- A terminal that a child can use: it holds the bare end of a link wire, 0.3 mm thick, with no tool, and lets go again. It carries 75 mA at 1.5 V.
- Seat: a round trough, 3.7 mm across and 8.1 long, in the toy's plastic. The terminal must drop in freely and stay within it when a wire is in.
- In the head, a 0.8 mm thick circuit board lies 1.75 mm above the trough's axis. It has a plated 0.8 mm hole, 1.5 mm to the side of the axis, for a solder joint.
- In the gearbox, the same terminal takes a soldered motor lead.
- Shaking at 50 Hz must not loosen the contact.
- Yearly need: 800,000, four in each toy.

A close-wound coil does the job in one piece: the child bends it a little, pushes the wire between two turns and lets go. It is coiled from 0.5 mm spring steel and nickel plated, so that it takes solder.

Outside it measures 3.5 mm, free in the 3.7 mm trough. One turn of 3 mm mean diameter has a rate of 79,000 × 0.5⁴ / (8 × 3³) = 23 N/mm, so a 0.3 mm wire is pinched with 7 N or more. Winding the turns against each other, with 2 N of initial tension, keeps the coil shut when it is empty.

Fourteen turns make it about 7.6 mm long. With a wire in it grows to 7.9, still inside 8.1.

The first turn starts from a straight leg, 2.8 mm long. It passes 1.75 mm to the board and 0.8 through it, and stands 0.25 mm proud for the solder.

The part in build123d (millimetres):

```python
"""Terminal spring. A close-wound coil along z; its first turn starts from a straight leg that points to -y."""

from build123d import *

SPRING_D, SPRING_WIRE, SPRING_COILS, SPRING_LEG = 3.5, 0.5, 14, 2.8
SPRING_R = (SPRING_D - SPRING_WIRE) / 2

start, pitch = Vector(SPRING_R, 0, SPRING_WIRE / 2), SPRING_WIRE + 0.005  # the plating's thickness lies between the turns
with BuildPart() as part:
    with BuildLine() as path:
        turn = Helix(pitch, pitch, SPRING_R, (0, 0, start.Z), mode=Mode.PRIVATE)
        leg = Line(start - Vector(0, SPRING_LEG), start)
        add([Pos(0, 0, k * pitch) * turn for k in range(SPRING_COILS)])
    with BuildSketch(Plane(leg @ 0, z_dir=leg % 0)):
        Circle(SPRING_WIRE / 2)
    sweep(path=path.wire())

result = part.part
```
